We need 100,000 a year of a cross member that carries the front half of a wheelbarrow tray's load, 390 N spread evenly between two frame rails. The rails are steel tubes of 28 mm, their tops level and 154 mm either side of the middle, each with a vertical 6.6 mm hole there; the tray's 0.45 mm floor lies on top, flat for 170 mm either side but for the ends of five ribs, 56 mm apart about the middle, which rise 9 mm clear of the member, with 7 mm square holes above those in the rails for M6 cup square bolts, whose necks are 2.7 mm long and whose nuts are run on from below. It lives outdoors and must survive bumps that double the load.

This is a beam on two supports 308 mm apart, with a moment of 390 x 308/8 = 15 Nm. A flat strip, 32 x 3 mm, has a modulus of 48 mm³ and would reach about 310 MPa, so a bump would bend it. A swage pressed 4.5 mm down along the middle raises the modulus to 98 mm³ and brings the stress to about 150 MPa. Where the swage runs out, 102 mm from the middle, the flat strip sees about 175 MPa. S355 takes twice that, just.

The swage points down, so the tray still rests on a flat face. The strip is 340 mm long and ends where the floor's flat does. Its 7 mm square holes catch the bolt necks that come through the thin floor. A progressive die pierces, presses and blanks it; it is then welded to the rails and powder coated with them.

The part in CadQuery (millimetres):

```python
"""Front cross member."""

import cadquery as cq

MEMBER_T = 3
MEMBER_W = 32
CORNER_R = 3
MEMBER_END = 16  # past its bolts, the front cross member reaches the edge of the tray's floor
SWAGE_L, SWAGE_W, SWAGE_H = 196, 7, 4.5  # length and width of the swage's flat bottom, and its depth
LEG_Y = 154
SQUARE = 7
SQUARE_R = 0.5


def square_holes(points, depth):
    """The room for the bolts' necks."""
    return (
        cq.Workplane("XY")
        .pushPoints(points)
        .rect(SQUARE, SQUARE)
        .extrude(depth)
        .edges("|Z")
        .fillet(SQUARE_R)
    )


def swage():
    """One face of a pressed rib, which runs along y and falls from z = 0 at 45 degrees."""
    return (
        cq.Workplane("XY")
        .slot2D(SWAGE_L + 2 * SWAGE_H, SWAGE_W + 2 * SWAGE_H, 90)
        .extrude(SWAGE_H, taper=45)
        .rotate((0, 0, 0), (1, 0, 0), 180)
    )


member = (
    cq.Workplane("XY")
    .rect(MEMBER_W, 2 * (LEG_Y + MEMBER_END))
    .extrude(MEMBER_T)
    .edges("|Z")
    .fillet(CORNER_R)
    .union(swage())
    .cut(swage().translate((0, 0, MEMBER_T)))
    .cut(square_holes([(0, -LEG_Y), (0, LEG_Y)], MEMBER_T))
)

result = member
```
